Pairs of these cheeks hold the steel plates that cool a switch's arc; 7,200 are needed a year. Datum: the top of the insulating base, with y measured from the blades' hinge axis.

Four plates, 1.5 mm thick, have tabs 12 mm wide centred at y = 90 and heights of 61, 69, 77 and 85 mm. The tabs pass through the cheek and are spread behind it. The base has a slot 8.4 x 1.9 mm, 5 mm deep, at y = 95. A cover's roof at height 110 has a slot 8.3 x 1.8 mm, 2.5 mm deep, above it. Copper 10 mm high lies on the base up to y = 86. The cover's cell runs from y = 42 to 107. The cheek faces the arc directly and must not track.

The arc calls for a sheet that resists tracking and does not melt, so the cheek is 1.5 mm GPO-3 glass-polyester laminate. It is routed, because a laser would leave a charred edge along which current could creep.

The main panel runs from y = 50 to 102 and fills the height from base to roof. Its foot starts at y = 88, and the rest begins 12 mm up, so it clears the copper by 2 mm both ways.

A tenon 8 mm wide projects 4 mm into the base and 2.5 mm into the roof. Base and cover thus hold the cheek upright without screws. Round reliefs of 1.7 mm at the tenon's corners take the cutter's radius, which would otherwise keep the shoulders from seating.

The plate slots are 13.2 x 1.7 mm, giving the tabs 0.2 mm in thickness and room for the slots' round ends.

The part in CadQuery (millimetres):

```python
"""Chute cheek, drawn flat: X is the brief's y, from the blades' hinge axis, and Y is the height above the base."""

import cadquery as cq

AXIS_H = 39
ARC_T = 1.5
ARC_TAB = 12
ARC_TAB_Y = 90
ARC_LEVELS = (22, 30, 38, 46)
CHEEK_T, TENON, TENON_Y = 1.5, 8, 95
SHIELD_H = 110
SHIELD_WALL = 2.5

front, rear, slot = TENON_Y - 7, TENON_Y + 7, ARC_T + 0.2

cheek = (
    cq.Workplane("XY")
    .polyline([(front, 0), (rear, 0), (rear, SHIELD_H), (50, SHIELD_H), (50, 12), (front, 12)])
    .close()
    .extrude(CHEEK_T / 2, both=True)
    .edges("|Z")
    .filter(lambda e: 1 < e.Center().y < SHIELD_H - 1)
    .fillet(2)
)
tenons = (
    cq.Workplane("XY")
    .center(TENON_Y, (SHIELD_H + SHIELD_WALL - 4) / 2)
    .rect(TENON, SHIELD_H + SHIELD_WALL + 4)
    .extrude(CHEEK_T / 2, both=True)
)
# the cutter's run-out lets the shoulders seat
reliefs = (
    cq.Workplane("XY")
    .center(TENON_Y, SHIELD_H / 2)
    .rarray(TENON, SHIELD_H + slot, 2, 2)
    .circle(slot / 2)
    .extrude(CHEEK_T, both=True)
)
slots = (
    cq.Workplane("XY")
    .pushPoints([(ARC_TAB_Y, AXIS_H + z) for z in ARC_LEVELS])
    .slot2D(ARC_TAB + 1.2, slot)
    .extrude(CHEEK_T, both=True)
)

result = cheek.union(tenons).cut(reliefs).cut(slots)
```
